Four AA cells (up to 14.5 x 50.5 mm) lie side by side in this open tray on top of a robot car, in series, and are changed by thumb. Heights run from the deck. Two M3 countersunk screws with 5.5 mm heads hold it down, 23.1 mm to each side of its centre. Each cell has a brass eyelet at its plus end, a 2.5 mm rivet that stands 0.9 mm off the wall, and a spring at its minus end that needs about 4 mm and pushes with 6 to 9 N. Three springs have a 0.6 mm wire tail to an eye 15.4 mm away, under the next cell's eyelet; the tails pass up to 4 mm below the cells' axes at the front wall and above them at the rear. The fourth spring has no tail: a fifth eyelet, through its middle, holds it on the front wall. Outside the front wall, a strap fuse 22 x 5.2 mm shares the last plus eyelet. Build 20,000 a year.

The springs' tails set the bay pitch at 15.4 mm. At the cells' axes, 9.1 mm up, the end walls are 55.5 mm apart: cell, eyelet and spring.

Four springs push each end wall with up to 36 N. Standing free, a 1.25 mm wall would see about 36 x 7.8/16.5 = 17 MPa, and polypropylene creeps under that. So three dividers run into both end walls and tie them together. They are 12 mm high at the ends and 8 mm in the middle, where fingers lift a cell. Only the three ends that a tail crosses are notched.

Polypropylene suits the lips that curl over the outer cells, as they flex each time. A ramp above each plus contact leads the cell past its eyelet.

The floor is 1.3 mm, too thin for a countersunk head, so the cells' pads rise to 1.9 mm and take the screws. Slides form the end walls and their holes. Steel through the floor forms the lips' undersides, so the tool needs no lifters there.

The part in build123d (millimetres):

```python
"""Holder tray."""

import math
from build123d import *

SIDES = (1, -1)
DRAFT, FINE_DRAFT = 1, 0.6  # the finer one for holes, seats and thin walls
SHUT_OFF = 3  # lean of faces on which a mould's halves shut
SLOPE, FINE_SLOPE = (math.tan(math.radians(angle)) for angle in (DRAFT, FINE_DRAFT))
M3_CLEAR = 3.3
RUN = 0.2
END_PLAY = 0.1
TRAY_L, TRAY_W, TRAY_H, TRAY_WALL, TRAY_FLOOR = 58, 63.5, 15.5, 1.25, 1.3
BAY_PITCH, CELL_Z = 15.4, 9.1
PAD_SIZE, PAD_TOP, PAD_LEAN = (24, 7.2), 1.9, 10
CELL_LIP_TOP, CELL_LIP_X, CELL_LIP_LEAN = 13.3, (8, 26), 0.6
CRADLE = ((3.8, 1.3), (6.1, 1.3), (6, 3.6), (4.9, 3.6))  # section, from the middle of the bay
DIVIDER_T, DIVIDER_HIGH, DIVIDER_LOW, DIVIDER_RAMP = 1, 12, 8, (13.5, 18.5)
LINK_GAP, LINK_GAP_Z = 2, {1: 5.6, -1: 11.2}  # the notch for a spring's tail, which runs low at the front wall and high at the rear
DIMPLE_D, DIMPLE_DEPTH = 4.5, 0.3
PAD_BOSS = (4, 0.15)  # on the second bay's pad
RAMP_W, RAMP_OUT = 4.4, 1.1  # leads a cell's plus end over its eyelet, with about 9 N of thumb
RAMP_FOOT, RAMP_LEAD_OUT = 12, 0.25  # it ends above the seated pip (IEC R6, 5.5 at most), which so rests on the eyelet alone
EYELET_HOLE = 2.6
WIRE_D = 0.6
FLAT_HEAD = (5.5, 0.3)
FUSE_L = 22
FUSE_W = 5.2
FUSE_TAB = (5, 4.4)
FUSE_TAB_T = 0.15
BAYS = [(k - 1.5) * BAY_PITCH for k in range(4)]
END_WALL_X = TRAY_L / 2 - TRAY_WALL  # its inner face, at the height of the cells' axes
FOOT = (Align.CENTER, Align.CENTER, Align.MIN)


def both_sides(*places):
    """Each place and its mirror image across the x axis."""
    return sorted({(x, side * y) for x, y in places for side in SIDES})


EYELET_PLACES = [(-1, BAYS[3]), (-1, BAYS[1]), (1, BAYS[2]), (1, BAYS[3]), (1, BAYS[0])]  # three links, minus, plus
PLUS_CONTACTS = {**dict.fromkeys(EYELET_PLACES[:3], 0), EYELET_PLACES[-1]: WIRE_D}  # under the last, a pad stands in for a spring's eye
LINK_SPRING_PLACES = [(-1, BAYS[2]), (-1, BAYS[0]), (1, BAYS[1])]


def tray_skin():
    outside, corner = TRAY_W / 2, TRAY_H - CELL_Z
    with BuildPart() as skin:
        with BuildSketch(Plane.YZ):
            with BuildLine():
                Polyline((0, 0), (outside - CELL_Z * FINE_SLOPE, 0), (outside, CELL_Z))
                TangentArc((outside, CELL_Z), (outside - corner, TRAY_H), tangent=(0, 1))
                Polyline((outside - corner, TRAY_H), (0, TRAY_H), (0, 0))
            make_face()
            mirror(about=Plane.YZ)
        extrude(amount=TRAY_L / 2, both=True)
    return skin.part


def tray_room():
    """The inside of the tray, drafted about the height of the cells' axes."""
    less = 2 * (CELL_Z - TRAY_FLOOR) * FINE_SLOPE
    with BuildPart() as room:
        with BuildSketch(Plane.XY.offset(TRAY_FLOOR)):
            Rectangle(2 * END_WALL_X - less, TRAY_W - 2 * TRAY_WALL - less)
        extrude(amount=TRAY_H, taper=-FINE_DRAFT)
    return room.part


def lip_windows():
    """The room under the four lips, which opens through the floor."""
    inside = TRAY_W / 2 - TRAY_WALL
    radius = inside - BAYS[-1]
    tip = BAYS[-1] + math.sqrt(radius ** 2 - (CELL_LIP_TOP - CELL_Z) ** 2)
    spread = CELL_LIP_TOP * math.tan(math.radians(SHUT_OFF))
    start, stop = CELL_LIP_X
    with BuildPart() as windows:
        with BuildSketch(Plane.YZ):
            with BuildLine():
                RadiusArc((tip, CELL_LIP_TOP), (inside, CELL_Z), radius)
                Polyline((inside, CELL_Z), (inside + CELL_Z * FINE_SLOPE, 0), (tip - spread, 0), (tip, CELL_LIP_TOP))
            make_face()
        extrude(amount=TRAY_L / 2, dir=(1, 0, 0))
        with BuildSketch(Plane.XZ):
            Polygon((start - spread, 0), (stop + spread, 0), (stop, CELL_LIP_TOP), (start, CELL_LIP_TOP), align=None)
        extrude(amount=TRAY_W, both=True, mode=Mode.INTERSECT)
        mirror(about=Plane.XZ)
        mirror(about=Plane.YZ)
    return windows.part


def ramp_block(section, lean):
    """A section across the front wall, as wide as a ramp at the wall's top and widening downward."""
    half, spread = RAMP_W / 2, TRAY_H * math.tan(math.radians(lean))
    with BuildPart() as block:
        with BuildSketch(Plane.XZ):
            Polygon(*section, align=None)
        extrude(amount=RAMP_W, both=True)
        with BuildSketch(Plane.YZ):
            Polygon((-half - spread, 0), (half + spread, 0), (half, TRAY_H), (-half, TRAY_H), align=None)
        extrude(amount=TRAY_L, mode=Mode.INTERSECT)
    return block.part


def at_plus_contacts(feature):
    """A feature of the front wall, at each plus contact of both walls."""
    with BuildPart() as features:
        for (end, y), pad in PLUS_CONTACTS.items():
            with Locations(Location((0, y, 0), (0, 0, 90 - 90 * end))):
                add(feature(pad))
    return features.part


def cell_ramp(pad):
    crest, top, back = END_WALL_X - RAMP_OUT, END_WALL_X + (TRAY_H - CELL_Z) * FINE_SLOPE, END_WALL_X + TRAY_WALL / 2
    with BuildPart() as ramp:
        add(ramp_block([(crest, TRAY_FLOOR), (back, TRAY_FLOOR), (back, TRAY_H), (top, TRAY_H), (crest, RAMP_FOOT + RAMP_LEAD_OUT)], FINE_DRAFT))
        if pad:  # wider than the window under the ramp
            foot, head = (END_WALL_X - pad + (z - CELL_Z) * FINE_SLOPE for z in (TRAY_FLOOR, RAMP_FOOT))
            add(ramp_block([(foot, TRAY_FLOOR), (back, TRAY_FLOOR), (back, RAMP_FOOT), (head, RAMP_FOOT)], 2 * SHUT_OFF))
    return ramp.part


def ramp_window(pad):
    """The room under a ramp, which opens through the floor."""
    face, front, rise = END_WALL_X - pad, END_WALL_X - RAMP_OUT - END_PLAY, RAMP_LEAD_OUT + END_PLAY
    spread = RAMP_FOOT * math.tan(math.radians(SHUT_OFF))
    return ramp_block([(front - spread, 0), (face + CELL_Z * FINE_SLOPE, 0), (face - (RAMP_FOOT - CELL_Z) * FINE_SLOPE, RAMP_FOOT),
                       (front + rise, RAMP_FOOT), (front, RAMP_FOOT + rise)], SHUT_OFF)


def tray_end_holes(end):
    """The eyelets' holes through one end wall, the dimples behind its springs, and the seat of the fuse."""
    outside = Plane.YZ.offset(end * TRAY_L / 2)
    with BuildPart() as holes:
        with BuildSketch(outside):
            with Locations([(y, CELL_Z) for at, y in EYELET_PLACES if at == end]):
                Circle(EYELET_HOLE / 2)
        extrude(amount=-end * (TRAY_WALL + WIRE_D + END_PLAY))
        with BuildSketch(outside):
            with Locations([(y, CELL_Z) for at, y in LINK_SPRING_PLACES if at == end]):
                Circle(DIMPLE_D / 2)
        extrude(amount=-end * DIMPLE_DEPTH, taper=30)
        if end == EYELET_PLACES[-1][0]:
            with BuildSketch(outside):
                with Locations((BAYS[0] + (FUSE_L - FUSE_TAB[0]) / 2, CELL_Z)):
                    Rectangle(FUSE_L + 2 * RUN, FUSE_W + 2 * RUN)
            extrude(amount=-end * FUSE_TAB_T, taper=30)
    return holes.part


def pad_pockets():
    """Hollows under the two inner pads keep the floor's thickness even."""
    with BuildPart() as pockets:
        with BuildSketch():
            with Locations(both_sides((0, BAYS[1]))):
                Rectangle(*[side - 2 * TRAY_FLOOR for side in PAD_SIZE])
        extrude(amount=PAD_TOP - TRAY_FLOOR, taper=PAD_LEAN)
    return pockets.part


outside = TRAY_W / 2
start, stop = CELL_LIP_X
divider_end = END_WALL_X - LINK_GAP
with BuildPart() as lip:  # the side walls curl over the outer cells
    with BuildSketch(Plane.YZ):
        with Locations((BAYS[-1], CELL_Z)):
            Circle(outside - BAYS[-1])
            Circle(outside - BAYS[-1] - TRAY_WALL, mode=Mode.SUBTRACT)
            Rectangle(BAY_PITCH, BAY_PITCH, align=Align.MIN, mode=Mode.INTERSECT)
    extrude(amount=TRAY_L / 2)
    with BuildSketch(Plane.XZ):
        Polygon((start, CELL_Z), (stop, CELL_Z), (stop - CELL_LIP_LEAN, CELL_LIP_TOP), (start + CELL_LIP_LEAN, CELL_LIP_TOP), align=None)
    extrude(amount=TRAY_W, both=True, mode=Mode.INTERSECT)
    mirror(about=Plane.XZ)
    mirror(about=Plane.YZ)
with BuildPart() as dividers:  # they tie the end walls together against the springs
    with BuildSketch(Plane.XY.offset(TRAY_FLOOR)):
        with GridLocations(0, BAY_PITCH, 1, len(BAYS) - 1):
            Rectangle(TRAY_L - TRAY_WALL, DIVIDER_T)
    extrude(amount=DIVIDER_HIGH, taper=FINE_DRAFT)
    with BuildSketch(Plane.XZ):
        Polygon((0, 0), (TRAY_L / 2, 0), (TRAY_L / 2, DIVIDER_HIGH), (DIVIDER_RAMP[1], DIVIDER_HIGH), (DIVIDER_RAMP[0], DIVIDER_LOW), (0, DIVIDER_LOW), align=None)
        mirror(about=Plane.YZ)
    extrude(amount=TRAY_W, both=True, mode=Mode.INTERSECT)
    for end, y in LINK_SPRING_PLACES:
        notch = [(TRAY_L / 2, LINK_GAP_Z[end]), (divider_end, LINK_GAP_Z[end]), (divider_end - RUN, DIVIDER_HIGH), (TRAY_L / 2, DIVIDER_HIGH)]
        with BuildSketch(Plane.XZ.offset(-y - BAY_PITCH / 2)):
            Polygon(*[(end * x, z) for x, z in notch], align=None)
        extrude(amount=DIVIDER_T, both=True, mode=Mode.SUBTRACT)
with BuildPart() as tray:
    add(tray_skin())
    add(tray_room(), mode=Mode.SUBTRACT)
    with BuildSketch(Plane.XY.offset(CELL_Z)):  # only the end walls rise to the full height
        Rectangle(2 * END_WALL_X, 2 * TRAY_W)
    extrude(amount=TRAY_H, taper=-FINE_DRAFT, mode=Mode.SUBTRACT)
    add(lip.part)
    with BuildSketch(Plane.YZ):  # cradle ribs beside the outer cells
        Polygon(*[(BAYS[-1] + y, z) for y, z in CRADLE], align=None)
        mirror(about=Plane.YZ)
    extrude(amount=END_WALL_X, both=True)
    add(dividers.part)
    with BuildSketch(Plane.XY.offset(TRAY_FLOOR)):
        with GridLocations(0, BAY_PITCH, 1, len(BAYS)):
            Rectangle(*PAD_SIZE)
    extrude(amount=PAD_TOP - TRAY_FLOOR, taper=PAD_LEAN)
    with Locations((0, BAYS[1], PAD_TOP)):
        Cone(PAD_BOSS[0] / 2, PAD_BOSS[0] / 2 - PAD_BOSS[1], PAD_BOSS[1], align=FOOT)
    add(at_plus_contacts(cell_ramp))
    add([lip_windows(), at_plus_contacts(ramp_window), pad_pockets()], mode=Mode.SUBTRACT)
    add([*map(tray_end_holes, SIDES)], mode=Mode.SUBTRACT)
    with Locations([(0, y, PAD_TOP - FLAT_HEAD[1]) for y in (BAYS[0], BAYS[-1])]):
        CounterSinkHole(M3_CLEAR / 2, FLAT_HEAD[0] / 2, counter_sink_angle=90)
        Cone(FLAT_HEAD[0] / 2, FLAT_HEAD[0] / 2 + END_PLAY, FLAT_HEAD[1], align=FOOT, mode=Mode.SUBTRACT)

result = tray.part
```
